One gear turns both the horn and the angle sensor of a micro servo, ±95 degrees from centre. Datum: underside of its wheel on the axis, z up, mm. A 7-tooth pinion (module 0.4, 25 degrees, shift +0.3) stands 6.0 away toward -x, up to z = 3.5; at 0.185 N m stall it pushes with 40 N. The sensor's shaft enters from below: 1.5 round to z = 2.0, then 1.2 across a flat facing +x, to z = 3.5. A hub that takes axial pushes ends at z = -0.05. The cover's wall leaves 5.07 radius, with a 0.3 fillet at its ceiling, z = 4.3. Above that is a 4.16 bore to z = 5.6. Two stops hang 0.65 from the ceiling, outside 2.6 radius, with faces at ±113 degrees from +x. Horns have a 20-tooth, 4.0 spline and a 1.7 tapping screw. Greased, in damp air; 500,000 a year.

Wheel, journal and spline are one injection moulding, so no joint has to carry the stall torque. The 6.0 mm centres give 23 teeth at module 0.4. On a 3.5 mm face they bear 40.2 / (3.5 x 0.4 x 0.4) = 72 MPa, which calls for PA6-GF30.

The rear teeth never mesh. A 36 degree block covers three of them and rises 0.7 mm above the wheel as the stop nub. Its upper outer edge has a 0.2 mm chamfer that clears the ceiling's fillet.

A 4.1 mm journal runs in the cover, over a 4.8 mm shoulder that limits lift to 0.05 mm. The socket's flat is 0.03 mm tight, so the sensor follows without play. The socket is 0.15 mm deeper than the shaft, so a push on the horn goes through the hub below into the sensor's bush and not into its shaft.

A ring 2.0 mm deep cores the wheel from below against sink marks. The horn screw gets a 1.4 mm pilot hole, 4.0 mm deep.

The model, in build123d:

```python
"""Output gear."""

from math import acos, cos, degrees, pi, radians, sin, tan
from build123d import *

BOTTOM_H, MIDDLE_H = 5.3, 10.2
WALL = 1.0
SHUT_OFF = 4
LEAD_IN = 0.3
INNER_R = 0.3
WELL_DEPTH = 0.4
DECK_Z = BOTTOM_H + MIDDLE_H
WELL_Z = DECK_Z - WELL_DEPTH
TURRET_H = 9.7
COLLAR_H = 0.3
CEILING_H = TURRET_H - WALL
STAGES = [(0.2, 9, 47, 0.8), (0.25, 9, 39, 1.2), (0.3, 11, 29, 1.6), (0.4, 7, 23, 3.5)]
FORMS = [(20, 0.5, (1.0, 1.05), (0, 0.15)), (20, 0.5, (0.95, 1.05), (0, 0.13)),
         (25, 0.25, (1.0, 1.0), (0.05, 0.05)), (25, 0.3, (0.92, 1.0), (0.06, 0.04))]
TIP_CLEARANCE = 0.05
MODULES, PINION_TEETH, WHEEL_TEETH, FACES = zip(*STAGES)
WELL_GAP, WHEEL_GAP, OUTPUT_GAP = 0.2, 0.35, 0.3  # under the first wheel, the next two, and the output wheel
GATE_RING_W = 1.0
GATE_SINK = 0.2
KEY_PRESS = 0.03
END_PLAY = 0.05
GEAR_1_Z = WELL_Z + WELL_GAP
GEAR_2_Z = GEAR_1_Z + FACES[0] + WHEEL_GAP
GEAR_3_Z = GEAR_2_Z + FACES[1] + WHEEL_GAP
OUTPUT_Z = GEAR_3_Z + FACES[2] + OUTPUT_GAP
SHOULDER_H = DECK_Z + CEILING_H - OUTPUT_Z - END_PLAY
SPLINE_TEETH, SPLINE_D, SPLINE_ROOT_D, SPLINE_CHAMFER, SPLINE_TOP = 20, 4.0, 3.6, 0.3, 28.4
SPLINE_TIP, SPLINE_FOOT = 0.12, 0.42  # half a tooth's width, in pitches
HORN_PILOT_D, HORN_PILOT_DEPTH = 1.4, 4.0
JOURNAL_D, SHOULDER_D = 4.1, 4.8
CORING_D, HUB_D, CORING_DEPTH, OUTPUT_GATE_X = 5.6, 3.4, 2.0, -3.4
NUB_R = 4.9
NUB_H = 0.7
NUB_ANGLE = 36
NUB_CHAMFER = 0.2  # clears the fillet round the turret's ceiling
POT_SHAFT_D, POT_FLAT, POT_ROUND_L, POT_KEY_L = 1.5, 1.2, 2.0, 1.5
ON_BASE = (Align.CENTER, Align.CENTER, Align.MIN)
HANGING = (Align.CENTER, Align.CENTER, Align.MAX)


def level(z):
    return Plane.XY.offset(z)


def from_below(x, z):
    """For a hole that is cored upward."""
    return Plane((x, 0, z), x_dir=(1, 0, 0), z_dir=(0, 0, -1))


def polar(r, angle):
    return (r * cos(radians(angle)), r * sin(radians(angle)))


def involute_teeth(module, teeth, pressure_angle, shift, addendum, dedendum, thinning, turn=0):
    """Involute spur teeth, with one tangent arc from flank to flank as the root; the first tooth points along +x, plus turn."""
    alpha = radians(pressure_angle)
    pitch_r = module * teeth / 2
    base_r = pitch_r * cos(alpha)
    tip_r, root_r = pitch_r + module * (shift + addendum), pitch_r + module * (shift - dedendum) - TIP_CLEARANCE

    def roll(r):
        return acos(min(base_r / r, 1))

    def half_angle(r):
        return degrees((pi / 2 + 2 * shift * tan(alpha) - thinning) / teeth + tan(alpha) - alpha - tan(roll(r)) + roll(r))

    # The root's arc leaves the flank at foot_r.
    foot_r = root_r + module / 2
    for _ in range(20):
        gap = radians(180 / teeth - half_angle(foot_r))
        foot_r = root_r * cos(gap + roll(foot_r)) / (cos(roll(foot_r)) - sin(gap))
    start_r = max(base_r, foot_r)
    radii = [start_r + (tip_r - start_r) * (k / 4) ** 1.5 for k in range(5)]
    step, foot, tip = 360 / teeth, half_angle(start_r), half_angle(tip_r)
    with BuildSketch(mode=Mode.PRIVATE) as outline:
        with BuildLine():
            for middle in (turn + k * step for k in range(teeth)):
                for side in (-1, 1):
                    Spline([polar(r, middle + side * half_angle(r)) for r in radii])
                    if start_r > foot_r:
                        Line(polar(foot_r, middle + side * foot), polar(start_r, middle + side * foot))
                ThreePointArc(polar(tip_r, middle - tip), polar(tip_r, middle), polar(tip_r, middle + tip))
                ThreePointArc(polar(foot_r, middle + foot), polar(root_r, middle + step / 2), polar(foot_r, middle + step - foot))
        make_face()
    return outline.sketch


def wheel_teeth(stage):
    """A wheel turns a gap toward -x."""
    teeth, (angle, shift, (mate, own), (_, thinning)) = WHEEL_TEETH[stage], FORMS[stage]
    return involute_teeth(MODULES[stage], teeth, angle, -shift, own, mate, thinning, 0 if teeth % 2 else 180 / teeth)


def sector(inner_r, outer_r, start, end):
    with BuildSketch(mode=Mode.PRIVATE) as outline:
        with BuildLine():
            for r in (inner_r, outer_r):
                ThreePointArc(polar(r, start), polar(r, (start + end) / 2), polar(r, end))
            for angle in (start, end):
                Line(polar(inner_r, angle), polar(outer_r, angle))
        make_face()
    return outline.sketch


def d_section(d, across_flat):
    """A shaft's end with one flat, toward +x."""
    with BuildSketch(mode=Mode.PRIVATE) as outline:
        Circle(d / 2)
        with Locations((across_flat - d / 2, 0)):
            Rectangle(d, d, align=(Align.MIN, Align.CENTER), mode=Mode.SUBTRACT)
    return outline.sketch


def spline_outline():
    step = 360 / SPLINE_TEETH
    tooth = [(SPLINE_ROOT_D, -SPLINE_FOOT), (SPLINE_D, -SPLINE_TIP), (SPLINE_D, SPLINE_TIP), (SPLINE_ROOT_D, SPLINE_FOOT)]
    with BuildSketch(mode=Mode.PRIVATE) as outline:
        Polygon(*[polar(d / 2, (k + part) * step) for k in range(SPLINE_TEETH) for d, part in tooth], align=None)
    return outline.sketch


spline_z, top_z = DECK_Z + TURRET_H + COLLAR_H - OUTPUT_Z, SPLINE_TOP - OUTPUT_Z
tip_r, taper = SPLINE_D / 2 - SPLINE_CHAMFER, CORING_DEPTH * tan(radians(SHUT_OFF))
nub_z = FACES[3] + NUB_H
with BuildPart() as gear:
    extrude(level(spline_z) * spline_outline(), top_z - spline_z)
    with Locations((0, 0, top_z)):
        Cone(tip_r + top_z, tip_r, top_z, align=HANGING, mode=Mode.INTERSECT)
    extrude(wheel_teeth(3), FACES[3])
    Cylinder(JOURNAL_D / 2, spline_z, align=ON_BASE)
    Cylinder(SHOULDER_D / 2, SHOULDER_H, align=ON_BASE)
    # The stop nub stands on the three rear teeth, which never mesh.
    extrude(sector(JOURNAL_D / 2, NUB_R, -NUB_ANGLE / 2, NUB_ANGLE / 2), nub_z, dir=(0, 0, 1))
    chamfer(gear.edges().sort_by_distance((NUB_R, 0, nub_z))[0], NUB_CHAMFER)
    # The wheel is cored from below, so that it doesn't sink.
    with BuildSketch(Plane.XZ) as coring:
        Polygon((HUB_D / 2, 0), (CORING_D / 2, 0), (CORING_D / 2 - taper, CORING_DEPTH), (HUB_D / 2 + taper, CORING_DEPTH), align=None)
        fillet(coring.vertices().group_by(Axis.Y)[-1], INNER_R)
    revolve(axis=Axis.Z, mode=Mode.SUBTRACT)
    with Locations(from_below(OUTPUT_GATE_X, 0)):
        Hole(GATE_RING_W / 2, GATE_SINK)
    # The round of the potentiometer's shaft bears the mesh; its flat is a little tight, so the wiper has no lost motion.
    # The socket is deeper than the shaft: a push on the spline goes into the hub under the wheel, not into the shaft.
    with Locations(from_below(0, 0)):
        CounterSinkHole(POT_SHAFT_D / 2, (POT_SHAFT_D + LEAD_IN) / 2, POT_ROUND_L + 3 * END_PLAY, 60)
    extrude(d_section(POT_SHAFT_D, POT_FLAT - KEY_PRESS), POT_ROUND_L + POT_KEY_L + 3 * END_PLAY, mode=Mode.SUBTRACT)
    with Locations((0, 0, top_z)):
        CounterSinkHole(HORN_PILOT_D / 2, (HORN_PILOT_D + LEAD_IN) / 2, HORN_PILOT_DEPTH, 90)

result = gear.part
```
